- Job: carry and connect the circuit of a four-cell battery protector, lying flat on insulating paper over the cells.
- Datum: front left corner of the underside, x along the length.
- Five strap terminals, 6 (along x) x 4.5 mm, centred at (3.8, 3), (36, 3), (98.2, 3), (4.7, 33) and (98.2, 33). Solder extends 0.25 mm beyond each; conductors stay 0.5 mm from any edge.
- Negative output: a 4 mm² lead soldered on a 5 x 5 mm area at (10.4, 22.8), flat in the middle, with a path to the underside.
- Positive output: a 4 mm² lead soldered on a 5 x 5 mm area at (10.4, 14.2).
- Current also changes faces in three strips free of components: x 50 to 60, y 8 to 26; x 78.5 to 82.5, y 5 to 31; x 93 to 100, y 7 to 25.
- Load: 20 A continuous, 300 A for under 1 ms.
- Room: 115 x 40 mm; 2.5 mm thick at most.
- 0 to 40 °C ambient, dry; one reflow at 245 °C.
- 100,000 a year.

The terminals fix the outline. The outermost solder ends at x = 101.45 and y = 35.5; with 0.5 mm of clear edge that gives 102 x 36 mm. A plain rectangle can be scored from a panel without routing.

FR4 stands the reflow and takes plated holes, which carry the current between faces. I make it 1.2 mm thick, inside the 2.5 mm allowed.

The three strips get 70, 63 and 50 holes of 0.5 mm. In the smallest group each carries 20 / 50 = 0.4 A. Holes in the strips are at least 1.0 mm apart, so 0.5 mm of laminate remains between them.

The output area has 16 holes of 0.3 mm along three of its sides. The side rows leave 3.95 mm clear, and a 4 mm² conductor is about 2.3 mm across as solid copper, so it lies on flat metal. If all 20 A went down there, each hole would carry 1.25 A over only 1.2 mm of length.

There are no mounting holes.

CAD program (CadQuery, mm):

```python
"""Board."""

import cadquery as cq

LENGTH, WIDTH, THICK = 102, 36, 1.2
OUT_X = 10.4
OUT_MINUS_Y = 22.8
RIM_D, RIM_PITCH, RIM_N = 0.3, 0.85, 6  # vias along three sides of the negative output's area
FIELD_D, WIDE_PITCH, CLOSE_PITCH = 0.5, 1.15, 1.05
FIELDS = {
    "P-": ((55.5, 17), (5.2, 16), [-2.7, -1.7, -0.6, 1.3, 2.3],
           [WIDE_PITCH * (k - 6.5) for k in range(14)]),
    "SHUNT": ((80.5, 17.6), (2.7, 23.4), [CLOSE_PITCH * k for k in (-1, 0, 1)],
              [WIDE_PITCH * (k - 10) + 0.4 for k in range(21)]),
    "B-": ((96.3, 15.7), (6, 16), [WIDE_PITCH * k for k in range(-2, 3)],
           [CLOSE_PITCH * k - 0.4 for k in (-6.5, -4, -3, -2, 2, 3, 4, 6, 7, 8)]),
}


def field_holes(net):
    (x, y), _, columns, rows = FIELDS[net]
    return [(x + dx, y + dy) for dx in columns for dy in rows]


def rim_holes():
    half = RIM_PITCH * (RIM_N - 1) / 2
    return [(OUT_X - half + i * RIM_PITCH, OUT_MINUS_Y - half + j * RIM_PITCH)
            for i in range(RIM_N) for j in range(RIM_N) if i in (0, RIM_N - 1) or j == 0]


board = (
    cq.Workplane("XY")
    .box(LENGTH, WIDTH, THICK, centered=False)
    .faces(">Z").workplane(origin=(0, 0, 0))
    .pushPoints([at for net in FIELDS for at in field_holes(net)])
    .hole(FIELD_D)
    .faces(">Z").workplane(origin=(0, 0, 0))
    .pushPoints(rim_holes())
    .hole(RIM_D)
)

result = board
```
